- Hangs two air pumps and a circuit board under the top sheet of an instrument's base.
- Datum: the top sheet's underside, in the middle; x right, y back, depths down, in mm.
- Two M4 screws come down through the sheet at (0, ±77).
- Pumps, 0.35 kg each, stand on soft mounts at x ±12 and ±126, y −31 and 11. The mounts rest 97 down, and their heads pull into 7 mm holes in 2 mm plate.
- The board stands upright, its back at y −56, on four M3 spacers 10 long at x ±42, 15 and 73 down. Its plugs reach y −74. Drips from the front seam must not fall on them.
- Keep clear of the floor, 108 down, of hose fittings 22 across their seals at x ±69, y 77, of the pumps' cases, which span y −41 to 21, and of the front panel's flange, which reaches back under the sheet to y −90.
- The pumps shake at 50 Hz. 100 a year.

One folded sheet can be tray, hanger, board mount and roof at once. The mounts' heads call for 2 mm plate, so I take steel DC01, laser-cut, folded and zinc-plated.

The tray is 268 × 58 mm, with its underside 99 mm down, 9 mm above the floor. Two legs, 100 mm wide, rise from its middle; the rear one stands between the hose fittings. The outer mounts stand 76 mm beyond the legs. Two of them carry 1.7 N, which bends the tray with only 3.4 MPa.

The front leg's face is at y −48 and the rear one's at 67. The 10 mm spacers are clinched right through the front leg's 2 mm, so they stand 8 mm proud and put the board's back at y −56. That leg's top flange then runs out to y −85, past the plugs, and roofs them. Each flange takes one M4 clinch nut in a 5.4 mm hole, so the bracket is fixed from above, where a screwdriver reaches.

The model, in CadQuery:

```python
"""Pump bracket. A tray for both pumps that hangs from the deck, the base's top sheet, by two legs; the front leg carries the board.

The part's z = 0 is the tray's underside, 99 mm below the deck's underside, and z points up. DECK_Z, PUMP_Z, TRAY_Z and BOARD_Z are heights above the bench.
"""

import cadquery as cq

SIDES = (-1, 1)
CLINCH = {3: (4.2, 6.3, 1.5), 4: (5.4, 7.9, 2)}  # hole, body, high
BASE_H = 110
FOOT_H = 8
DECK_Z = FOOT_H + BASE_H
SHEET, BRACKET_T = 1, 2  # every brake bend has an inside radius of one thickness
POST_Y = 77
PUMP_X, PUMP_Y, PUMP_Z = 69, -10, 50
PUMP_L = 100
PUMP_BASE = 18
MOUNT_H = 12
MOUNT_HOLE = 7
MOUNTS = [(sx * (PUMP_L / 2 + 7), sy * 21) for sx in SIDES for sy in SIDES]
TRAY_Z = PUMP_Z - PUMP_BASE - MOUNT_H - BRACKET_T
TRAY_W, TRAY_D, TRAY_CORNER, LEG_W, LEG_END = 268, 58, 4, 100, 85
LEG_Y = {-1: 48, 1: 67}  # the front leg stands back, so that its flange roofs the board and its plugs
BOARD_Z = 73
BOARD_SCREWS = [(sx * 42, sy * 29) for sx in SIDES for sy in SIDES]

BRACKET_SCREWS = [(0, s * POST_Y) for s in SIDES]
MOUNT_SEATS = [(s * PUMP_X + x, PUMP_Y + y) for s in SIDES for x, y in MOUNTS]
STANDOFFS = [(x, BOARD_Z - TRAY_Z + y) for x, y in BOARD_SCREWS]

t = BRACKET_T
height = DECK_Z - SHEET - TRAY_Z
front, back = -LEG_Y[-1], LEG_Y[1]

# The legs, their flanges and the tray between them are one bent strip
strip = (
    cq.Workplane("YZ")
    .moveTo(-LEG_END, height)
    .lineTo(front - t, height)
    .tangentArcPoint((front + t, height - 2 * t), relative=False)
    .lineTo(front + t, 2 * t)
    .tangentArcPoint((front + 2 * t, t), relative=False)
    .lineTo(back - 2 * t, t)
    .tangentArcPoint((back - t, 2 * t), relative=False)
    .lineTo(back - t, height - 2 * t)
    .tangentArcPoint((back + t, height), relative=False)
    .lineTo(LEG_END, height)
    .lineTo(LEG_END, height - t)
    .lineTo(back + t, height - t)
    .tangentArcPoint((back, height - 2 * t), relative=False)
    .lineTo(back, 2 * t)
    .tangentArcPoint((back - 2 * t, 0), relative=False)
    .lineTo(front + 2 * t, 0)
    .tangentArcPoint((front, 2 * t), relative=False)
    .lineTo(front, height - 2 * t)
    .tangentArcPoint((front - t, height - t), relative=False)
    .lineTo(-LEG_END, height - t)
    .close()
    .extrude(LEG_W / 2, both=True)
)

bracket = (
    cq.Workplane("XY", origin=(0, PUMP_Y, 0))
    .rect(TRAY_W, TRAY_D)
    .extrude(t)
    .edges("|Z")
    .fillet(TRAY_CORNER)
    .union(strip)
)

# Holes for the deck's screws, the pumps' mounts and the board's standoffs
for plane, origin, points, d in (
    ("XY", (0, 0, height - 2 * t), BRACKET_SCREWS, CLINCH[4][0]),
    ("XY", (0, 0, -t), MOUNT_SEATS, MOUNT_HOLE),
    ("XZ", (0, front + 2 * t, 0), STANDOFFS, CLINCH[3][0]),
):
    bracket = bracket.cut(
        cq.Workplane(plane, origin=origin).pushPoints(points).circle(d / 2).extrude(4 * t)
    )

result = bracket
```
